A leg exerciser bends at two knee hinges, and this is the thigh's half of each, 3,000 a year and the same part left and right. Its datums are the hinge's axis and the plane where the two halves meet. The thigh tube, 16 mm across, has its axis in that plane and ends 26 mm from the hinge; one wall has a 3 mm pin hole, 32.5 mm from the hinge. The other half is a disc about 43 mm across beyond the plane, with a socket 24.5 mm across for its own tube; a bush flange 15 mm wide reaches 0.85 mm past the plane. A steel axle with an 8.54 mm seat must turn with this half, and its head bears 9.5 mm from the plane. A 42.6 mm cap may close the face at 12.5 mm, with M2.5 screws at ±16.75 mm. The hinge folds from -7° to 127° under about 250 N.

The shape mixes a disc, a tube socket and thin webs, and the number repays a die, so it is pressure die cast in A380 and then drilled.

The disc lies wholly on one side of the plane where the halves meet, while the socket straddles it. Both tubes can therefore lie in one plane, with no sideways offset. Material is cut back where the other half's disc and socket swing, far enough for 128° of fold.

The outer face is hollowed to a 4.55 mm web, to keep the casting's walls even. Ribs 3 mm wide cross the ring groove, and two bosses hold the cap's screws. A hub rises to 9.5 mm under the axle's head. Its bore is reamed to 8.5 mm, a 0.04 mm press fit. A 16 mm recess takes the bush's flange.

The socket is 24 mm deep with walls of about 2.6 mm. The tube is bonded in, and a 3 mm spring pin secures it. Black paint finishes the part.

CAD program (FreeCAD, mm):

```python
"""Knee thigh half."""

import FreeCAD as App
import Part
from FreeCAD import Vector
from math import radians, tan


def pairs(*points):
    """Each point and its mirror image across x = 0."""
    return [(hand * p[0], *p[1:]) for p in points for hand in HANDS]


HANDS = (1, -1)  # the two signs of x
ORIGIN = Vector(0, 0, 0)
X_AXIS, Y_AXIS, Z_AXIS = Vector(1, 0, 0), Vector(0, 1, 0), Vector(0, 0, 1)
DRAFT = 1.5
OUTER_D = 19
THIGH_D = 16
KNEE_R, KNEE_T, KNEE_GAP, KNEE_FOLD = 21.5, 12.5, 0.15, 52
CAP_SCREW = 16.75
CAP_THREAD = 6.5
SOCKET_L, SOCKET_FLOOR, SOCKET_ROOT, SOCKET_WALL, SOCKET_PIN = 50, 26, 23.3, 2.75, 32.5
KNEE_POCKET, KNEE_GROOVE, KNEE_WEB, KNEE_RIB = 12, (14.5, 19), 4.7, 3
AXLE_SEAT = 8.5
AXLE_HUB = 9.5
BOND = 0.25
COARSE = {2: 0.4, 2.5: 0.45, 3: 0.5, 4: 0.7, 5: 0.8, 6: 1}  # ISO metric pitches


def turned(*profile):
    """A body of revolution about z, from (radius, z) corners."""
    points = [Vector(r, 0, z) for r, z in profile]
    face = Part.Face(Part.makePolygon(points + points[:1]))
    return face.revolve(ORIGIN, Z_AXIS, 360)


def drilled(d, depth, mouth=0.0, point=True):
    """A hole down from z = 0, with a lead-in of that diameter and the drill's point."""
    lead = [(mouth / 2, 0), (d / 2, (d - mouth) / 2)] if mouth else [(d / 2, 0)]
    return turned((0, 0), *lead, (d / 2, -depth), (0, -depth - 0.3 * d * point))


def tapped(d, depth):
    """A blind thread down from z = 0, with the tap drill's hole beyond it."""
    core, deep = (d - COARSE[d]) / 2, depth + 2 * COARSE[d]
    return turned((0, 0), (d / 2, 0), (d / 2, -depth), (core, -depth), (core, -deep), (0, -deep - 0.6 * core))


def peg(x, y, z0, z1, d, draft=1.0):
    """An upright boss or core pin that is d across at z0 and narrows toward z1."""
    way = 1 if z1 > z0 else -1
    height = abs(z1 - z0)
    return Part.makeCone(d / 2, d / 2 - height * tan(radians(draft)), height, Vector(x, y, z0), Vector(0, 0, way))


def oblong(x0, x1, y0, y1, z):
    """A rectangular wire between those edges, at height z."""
    return Part.makePolygon([Vector(x0, y0, z), Vector(x1, y0, z), Vector(x1, y1, z), Vector(x0, y1, z), Vector(x0, y0, z)])


def drafted(x0, x1, y0, y1, z0, z1, draft=DRAFT):
    """The rectangle at height z0, drawn to z1 with walls that lean in."""
    lean = abs(z1 - z0) * tan(radians(draft))
    return Part.makeLoft([oblong(x0, x1, y0, y1, z0), oblong(x0 + lean, x1 - lean, y0 + lean, y1 - lean, z1)], True, True)


def pin_hole(x, d):
    """A spring pin's hole in the +y wall of a tube or socket along x."""
    return Part.makeCylinder(1.5, d / 2 + 1, Vector(x, 0, 0), Y_AXIS)


def rod(start, end, d):
    """A round bar along the x axis."""
    return Part.makeCylinder(d / 2, end - start, Vector(start, 0, 0), X_AXIS)


def knee_body(tube_d):
    """Half a knee hinge as cast, without its socket's core: x along its tube, z out through its hollow face."""
    other = (OUTER_D + THIGH_D - tube_d) / 2 + SOCKET_WALL + 0.8

    hollow = turned((KNEE_GROOVE[0] + 0.5, KNEE_WEB), (KNEE_GROOVE[1] - 0.5, KNEE_WEB), (KNEE_GROOVE[1], KNEE_T), (KNEE_GROOVE[0], KNEE_T))
    for x in (CAP_SCREW, -CAP_SCREW):
        hollow = hollow.cut(peg(x, 0, KNEE_WEB, KNEE_T, 7, 3.5))
    hollow = hollow.cut(drafted(-KNEE_RIB / 2, KNEE_RIB / 2, -KNEE_R, KNEE_R, KNEE_WEB, KNEE_T, 3.5))

    half = rod(KNEE_GROOVE[1] - 3, SOCKET_L, tube_d + 2 * SOCKET_WALL)
    half = half.cut(peg(0, 0, -KNEE_T - 1, KNEE_GAP, 2 * SOCKET_ROOT + 1.2, 2.5))  # room for the other half, and for its socket when the knee is folded
    for way in (-1, 1):
        socket = drafted(0, SOCKET_L, -other, other, -KNEE_T - 1, KNEE_GAP, 2.5)
        half = half.cut(socket.rotated(ORIGIN, Z_AXIS, way * KNEE_FOLD))
    half = half.fuse(peg(0, 0, KNEE_GAP, KNEE_T, 2 * KNEE_R + 0.3, 1.5)).removeSplitter()
    half = half.cut(hollow)
    half = half.cut(peg(0, 0, KNEE_T, KNEE_WEB, 2 * KNEE_POCKET, 3.5))
    return half.removeSplitter()


def knee_thigh_body():
    half = knee_body(THIGH_D).fuse(peg(0, 0, KNEE_WEB, AXLE_HUB, 15.5, 3.5)).removeSplitter()
    flange = BUSH_FLANGE - KNEE_GAP
    return half.cut(Part.makeCylinder(8, 2 * flange, Vector(0, 0, -flange)))  # for the bush's flange


BUSH_FLANGE = 1
body = knee_thigh_body()
tube_d = THIGH_D
bore = AXLE_SEAT

socket_core = drilled(tube_d + BOND, SOCKET_L - SOCKET_FLOOR, tube_d + 1, False)
socket_core.Placement = App.Placement(Vector(SOCKET_L, 0, 0), App.Rotation(Y_AXIS, 90))
half = body.cut(socket_core)
half = half.cut(Part.makeCylinder(bore / 2, 2 * KNEE_T, Vector(0, 0, -KNEE_T)))
for place in pairs((CAP_SCREW, 0, KNEE_T)):
    half = half.cut(tapped(2.5, CAP_THREAD).translated(Vector(*place)))
half = half.cut(pin_hole(SOCKET_PIN, tube_d + 2 * SOCKET_WALL).rotated(ORIGIN, X_AXIS, 180))

result = half.removeSplitter()
Part.show(result)
```
